The welding robot needs a point to hang it from a crane. The complete robot weighs just over 150 kg, so call it 1.5 kN, and the sling may pull up to 45° out from the arm's side.

It goes on a flat seat on the arm, with two M8 threads 40 apart. Take the line through them as datum. The sling pulls square to that line, away from the threads. From 18 out on that side the arm is cut back to leave room for a shackle with a 16 mm pin. The eyes of such a shackle are up to 34 across, so the pin's centre should lie about 37 out from the line. The screws have washers 16 across. It stays on the robot in a welding shop. We need 400 a year.

A flat plate does this job, laser cut from S235 sheet and painted.

The sideways pull sets the thickness. At 45° it is 1.06 kN, acting 37 mm from the screw line. Across the screw line 60 mm of width remains 42 after two 9 mm holes, and at 7.94 thick that gives about 89 MPa. Half the thickness would give 356 MPa, above the steel's yield of 235.

The eye is a 17 mm hole for the 16 mm pin. It has 7.5 mm of metal round it, which a straight 1.5 kN pull loads to only 13 MPa. The outline is a band round three circles: radius 10 at each screw, and 16 at the eye. It has no sharp corners, and the washers sit fully on the plate.

The shackle sets how far out the eye lies. The eye's centre is 37 out, 19 mm from where the arm is cut back, and the shackle's own eye needs up to 17, so it clears the arm by 2 mm. With the eye 29 out, the plate would be shorter and bend less, but the shackle would hit the arm by up to 6 mm and wouldn't go on.

The part in CadQuery (millimetres):

```python
"""Eye plate."""

import math
import cadquery as cq

CLEAR = {3: 3.4, 4: 4.5, 5: 5.5, 6: 6.6, 8: 9, 10: 11, 16: 18}
EYE_PITCH = 40
EYE_BOLTS_Z = -18
EYE_Z = -55  # far enough out for the shackle's eye to clear the arm
EYE_SHEET = 7.94

EYE_OUTLINE = [(-EYE_PITCH / 2, 0, 10), (0, EYE_Z - EYE_BOLTS_Z, 16), (EYE_PITCH / 2, 0, 10)]

(_, eye_y, eye_r), (bolt_x, bolt_y, bolt_r) = EYE_OUTLINE[1:]

# direction from the circles' centres to where the right flank touches them
normal = math.atan2(bolt_y - eye_y, bolt_x) - math.acos((eye_r - bolt_r) / math.hypot(bolt_x, bolt_y - eye_y))
low_x, low_y = eye_r * math.cos(normal), eye_y + eye_r * math.sin(normal)
high_x, high_y = bolt_x + bolt_r * math.cos(normal), bolt_y + bolt_r * math.sin(normal)

plate = (
    cq.Workplane("XY")
    .moveTo(low_x, low_y)
    .lineTo(high_x, high_y)
    .tangentArcPoint((bolt_x, bolt_y + bolt_r), relative=False)
    .lineTo(-bolt_x, bolt_y + bolt_r)
    .tangentArcPoint((-high_x, high_y), relative=False)
    .lineTo(-low_x, low_y)
    .threePointArc((0, eye_y - eye_r), (low_x, low_y))
    .close()
    .extrude(EYE_SHEET)
)

plate = (
    plate.faces(">Z")
    .workplane(origin=(0, 0, EYE_SHEET))
    .pushPoints([(-EYE_PITCH / 2, 0), (EYE_PITCH / 2, 0)])
    .hole(CLEAR[8])
)
plate = (
    plate.faces(">Z")
    .workplane(origin=(0, 0, EYE_SHEET))
    .pushPoints([EYE_OUTLINE[1][:2]])
    .hole(17)
)

result = plate
```
